- Sits between a coil spring and the tilting aluminium wrist of a hand-posed desk model. The spring stays with the fork while the wrist turns under it, ±121.5°.
- Pin through the middle: 2.96 mm.
- It is fitted through a 5.5 mm bore and lies in a pocket about 6 mm across.
- Spring: steel, 5 mm outside, 3.4 mm inside, free length 5.8 mm, rate about 28 N/mm.
- From the spring's fixed seat to the floor of the pocket is 5.2 mm, for spring and washer together.
- Wanted: about 30 N on the wrist, smooth motion, no grease.
- 3,000 a year.

The end of a steel spring would scrape the aluminium wrist each time it is tilted. A flat acetal ring gives it a dry face to turn on.

Thickness sets the force. At 0.5 mm the spring keeps 4.7 mm, is squeezed by 1.1 mm and pushes with about 30 N. A 1 mm ring would add 14 N.

The outside is 5.2 mm, which passes the 5.5 mm bore and still covers the whole 5 mm spring. The hole is 3.1 mm, free on the pin. The ring is laser-cut from sheet, since it has no shape beyond its outline.

CAD program (OpenSCAD, mm):

```openscad
// Wrist thrust washer.

$fn = 96;

FRICTION_T = 0.5;
WRIST_PIN_D = 3;
WRIST_PIN_SEAT = [5.5, 2.8];

eps = 0.01;

outer = WRIST_PIN_SEAT[0] - 0.3;
bore = WRIST_PIN_D + 0.1;
thickness = FRICTION_T;

difference() {
    cylinder(d = outer, h = thickness);
    translate([0, 0, -eps])
        cylinder(d = bore, h = thickness + 2 * eps);
}
```
